Inside a door viewer, something has to hold the eyepiece in place, and stop stray light between it and the front optics. It slides into a 9.5 mm bore from the front.

Measure from its front end. There a rubber O-ring, 6.5 mm bore and 1.5 mm cord, presses on it with about 25 N. At the other end it pushes the eyepiece against a fixed shoulder. That lens is 9.4 mm across, 1.8 mm thick and biconvex with 25 mm radii, and its centre must lie 18.6 mm from the datum.

Leave at least 7.5 mm clear for light at the eyepiece and 6.5 mm at the front. Door temperatures, indoors to outdoors. 100,000 a year.

The length follows from where the tube touches the lens. With a 7.8 mm mouth the curved face meets it 0.6 mm from the lens's centre, so the tube is 18 mm long.

The bore tapers from 7 mm at the front to 7.8 mm at the eyepiece. The narrow end leaves a 1.2 mm wall, which fully supports the O-ring's 8 mm contact circle. The wide end passes more light and keeps 0.8 mm of wall behind the edge that seats the glass.

The outside is 9.4 mm, a slip fit with 0.1 mm of clearance, so the part can't jam or tilt much. A 0.1 mm chamfer breaks the outer edge at the eyepiece end. It is turned from C360 brass tube, which gives square ends and a true length, and blackened so that the wall doesn't throw glare into the picture.

The model, in OpenSCAD:

```openscad
// Spacer. Its front end, with the thicker wall, lies on z = 0 and bears on the O-ring; the bore opens toward the eyepiece.

$fn = 96;

fine_edge = 0.1;
tube_d = 9.4;  // slip fit in the 9.5 bore
spacer_bore = 7;
spacer_l = 18;  // its length sets the O-ring's squeeze; the eyepiece's shoulder sets the focus
spacer_mouth = 7.8;  // leaves a wall of 0.8 at the eyepiece and passes the whole field on the thickest door

module spacer() {
    // Half section, turned about the axis
    rotate_extrude()
        polygon([
            [spacer_bore / 2, 0],
            [tube_d / 2, 0],
            [tube_d / 2, spacer_l - fine_edge],
            [tube_d / 2 - fine_edge, spacer_l],
            [spacer_mouth / 2, spacer_l],
        ]);
}

spacer();
```
